- Flat core of a small racing quadcopter, between a bottom plate and a deck. Datum: its centre, x aft, y right.
- Four arms at 45 degrees, 6.00 mm high and 8 mm wide; round inner ends centred 19 mm out. Both plates must bear on arms and hub alike. The arms pull out lengthwise.
- Bottom plate: M3 screws from below at (±18, ±27.3).
- M3 screws pass through to the cage at (27, ±15.5) and to a 26 mm wide nose at (-37.75, ±10.25).
- Deck screw heads, 5.7 mm across, hang down 1.65 mm at (-26.75, ±15.25) and (3.75, ±15.25).
- A 16 x 1.5 mm battery strap crosses at x = 0 under the deck, turning down at y = ±17.1; pull 16 N.
- An upright 16 x 8 mm XT60 power plug at (-6.5, -27), its bevelled end forward, locked by a loose key 10 x 4.1 mm, 3.9 mm high under the deck, on its inner side, centred at x = -5.7 and reaching inward from y = -23.7.
- Light weight matters. 200 a year.

The arms set the height, so I take 6061 plate of 8 mm and face it to 6.00 mm, as the arms are. Everything else can be routed from above, and the four plate holes are tapped M3.

The arm slots are 8.1 mm wide, which guides an arm sideways and lets it slide out. They leave about 1 mm of wall beside the tapped holes, the least that I accept.

The strap lies in a pocket over a 2 mm floor. Between the floor's window and each strap slot stands a bar 3.7 mm wide, which takes half of the 16 N.

A loop with 1.2 mm walls surrounds the plug with 0.15 mm of play. The key's seat opens into it, on the same 2 mm floor.

The two front screw heads get 6 mm holes; the rear two hang in the strap's pocket, clear of the strap. Two large windows and four 4 mm holes save weight. Inside corners of the outline have a 1.3 mm radius for the cutter.

CAD program (FreeCAD, mm):

```python
"""Hub."""

import math

import FreeCAD as App
import Part
from FreeCAD import Vector

ARM_H = 6
HUB_H = ARM_H
M3_CLEAR = 3.2
FIT = 0.1
INNER_R = 1.3
ARM_ANGLES = (225, 315, 45, 135)    # front left, rear left, rear right, front right
ARM_SCREWS = (19, 31)           # two screws of its own hold each arm; without them it pulls straight out
ROOT_W = 8
ARM_SLOT = ROOT_W + FIT
POST = (18, 27.3)
POST_R = 3
HUB_SIDE = 23
HUB_FLOOR, WINDOW_X, WINDOW_HALF = 2, (10.2, 35), 7.8
LIGHT_D, LIGHT_HOLES = 4, [(i * 21.5, j * 11.2) for i in (-1, 1) for j in (-1, 1)]
STACK_X, STACK_PITCH = -11.5, 30.5      # the 30.5 mm flight stack pattern
STACK_HOLES = [(STACK_X + i * STACK_PITCH / 2, j * STACK_PITCH / 2) for i in (-1, 1) for j in (-1, 1)]
POST_HOLES = [(i * POST[0], j * POST[1]) for i in (-1, 1) for j in (-1, 1)]
BOSS_R, HEAD_ROOM = 4.2, 6      # holes for the heads of the front stack screws
STRAP_W = 16
STRAP_Y, SLOT_L, SLOT_W = 17.1, STRAP_W + 0.8, 2 * INNER_R
PLUG_W = 16
PLUG_T = 8
GRIP_X = 0.8
GRIP_DEEP = 0.7
PLUG_AT = (-6.5, -27)
LOOP_T = 1.2
LOOP_FIT = 0.15
KEY_L = 10
KEY_W = 4.1
KEY_AT = (PLUG_AT[0] + GRIP_X, PLUG_AT[1] + PLUG_T / 2 - GRIP_DEEP)
CAGE_HALF = 13                  # half the width of the nose; the cage's sides stand just outside it
SIDE_T = 5
FOOT_X = 27
FOOT_HOLES = [(FOOT_X, j * (CAGE_HALF + SIDE_T / 2)) for j in (-1, 1)]
NOSE_FRONT = -40.5
NOSE_POST = 5.5
NOSE_HOLES = [(NOSE_FRONT + NOSE_POST / 2, j * (CAGE_HALF - NOSE_POST / 2)) for j in (-1, 1)]


def rounded(corners, z=0):
    """A prism on a polygon of (x, y, corner radius)."""
    bends = []
    for i, (x, y, r) in enumerate(corners):
        p = Vector(x, y, z)
        if not r:
            bends.append((p, None, p))
            continue
        before, after = corners[i - 1], corners[(i + 1) % len(corners)]
        a = (Vector(before[0], before[1], z) - p).normalize()
        b = (Vector(after[0], after[1], z) - p).normalize()
        half = a.getAngle(b) / 2
        reach = r / math.tan(half)
        middle = p + (a + b).normalize() * (r / math.sin(half) - r)
        bends.append((p + a * reach, middle, p + b * reach))
    edges = []
    for i, (start, middle, end) in enumerate(bends):
        edges.append(Part.LineSegment(bends[i - 1][2], start).toShape())
        if middle is not None:
            edges.append(Part.Arc(start, middle, end).toShape())
    return Part.Face(Part.Wire(edges)).extrude(Vector(0, 0, HUB_H))


def rounded_box(length, width, r, x=0, y=0, z=0):
    """A box with rounded upright edges, centred on (x, y)."""
    l, w = length / 2, width / 2
    return rounded([(x + l, y + w, r), (x - l, y + w, r), (x - l, y - w, r), (x + l, y - w, r)], z)


def slot(length, width):
    """A slot along x; the length is from centre to centre."""
    l, r = length / 2, width / 2
    wire = Part.Wire([
        Part.LineSegment(Vector(-l, -r, 0), Vector(l, -r, 0)).toShape(),
        Part.Arc(Vector(l, -r, 0), Vector(l + r, 0, 0), Vector(l, r, 0)).toShape(),
        Part.LineSegment(Vector(l, r, 0), Vector(-l, r, 0)).toShape(),
        Part.Arc(Vector(-l, r, 0), Vector(-l - r, 0, 0), Vector(-l, -r, 0)).toShape(),
    ])
    return Part.Face(wire).extrude(Vector(0, 0, HUB_H))


def cylinders(places, r):
    return [Part.makeCylinder(r, HUB_H, Vector(x, y, 0)) for x, y in places]


def both_sides(half):
    """Corners of the right half, followed by their mirror images."""
    return half + [(x, -y, r) for x, y, r in half[::-1]]


def hollow_corners(solid):
    """The sharp inside corners of a plate, which a cutter can't leave."""
    ring = [Vector(0.05 * math.cos(k * math.radians(15) + 0.1), 0.05 * math.sin(k * math.radians(15) + 0.1), 0)
            for k in range(24)]
    probe = lambda p: sum(solid.isInside(p + v, 1e-6, False) for v in ring)
    upright = [e for e in solid.Edges if abs(e.Vertexes[0].Z - e.Vertexes[-1].Z) > HUB_H / 2]
    return [e for e in upright if probe(e.CenterOfMass) > 13]


def plug_outline(grow=0.0):
    """The face of an XT60: its bevelled end marks the minus pole."""
    w, t, r = PLUG_W / 2 + grow, PLUG_T / 2 + grow, 1.2 + grow
    return rounded(both_sides([(w, t, r), (-w + 2.2, t, r), (-w, t - 2.2, r)]))


def centre_outline(post_r):
    """What the hub and the bottom plate have in common."""
    neck = POST[0] - post_r
    plan = rounded(both_sides([(*FOOT_HOLES[1], 0), (*POST, 0), (neck, POST[1], 0), (neck, HUB_SIDE, 0),
                               (-neck, HUB_SIDE, 0), (-neck, POST[1], 0), (-POST[0], POST[1], 0), (*STACK_HOLES[1], 0)]))
    return plan.multiFuse(cylinders(POST_HOLES, post_r) + cylinders(FOOT_HOLES + STACK_HOLES[:2], BOSS_R))


def strap_way():
    return rounded_box(SLOT_L, 2 * STRAP_Y + SLOT_W, INNER_R, z=HUB_FLOOR)


def key_seat():
    """It opens into the plug's loop."""
    return rounded_box(KEY_L + 2 * FIT, 2 * KEY_W, INNER_R, KEY_AT[0], KEY_AT[1] + FIT, HUB_FLOOR)


nose = rounded(both_sides([(STACK_HOLES[0][0], CAGE_HALF, 0), (NOSE_FRONT, CAGE_HALF, 1)]))
loop = rounded_box(PLUG_W + 2 * (LOOP_FIT + LOOP_T), 2 * PLUG_T, 2.5,
                   PLUG_AT[0], PLUG_AT[1] + PLUG_T / 2 - LOOP_FIT - LOOP_T)
# the loop grows out of the front post
root = Part.makeBox(POST[0] + PLUG_AT[0], PLUG_T, HUB_H, Vector(-POST[0], -POST[1] - POST_R, 0))
hub = centre_outline(POST_R).multiFuse([nose, loop, root]).removeSplitter()

# arm slots; the posts and bosses round off their mouths
arm_slot = slot(40, ARM_SLOT).translated(Vector(ARM_SCREWS[0] + 20, 0, 0))
hub = hub.cut([arm_slot.rotated(Vector(0, 0, 0), Vector(0, 0, 1), a) for a in ARM_ANGLES])
hub = hub.removeSplitter().Solids[0]
hub = hub.makeFillet(INNER_R, hollow_corners(hub))

openings = [plug_outline(LOOP_FIT).translated(Vector(PLUG_AT[0], PLUG_AT[1], 0))]
for i in (-1, 1):       # lightening windows
    openings.append(rounded_box(WINDOW_X[1] - WINDOW_X[0], 2 * WINDOW_HALF, 2.2, i * sum(WINDOW_X) / 2))
openings.append(rounded_box(SLOT_L - 4, 2 * STRAP_Y - 10, 2.2))
for j in (-1, 1):
    openings.append(slot(SLOT_L - SLOT_W, SLOT_W).translated(Vector(0, j * STRAP_Y, 0)))
openings += cylinders(FOOT_HOLES + NOSE_HOLES, M3_CLEAR / 2)
openings += cylinders(POST_HOLES, 3 / 2)        # M3
openings += cylinders(STACK_HOLES[:2], HEAD_ROOM / 2)
openings += cylinders(LIGHT_HOLES, LIGHT_D / 2)
hub = hub.cut(openings).removeSplitter()

hub = hub.cut([strap_way(), key_seat()]).removeSplitter()

result = hub
Part.show(result)
```
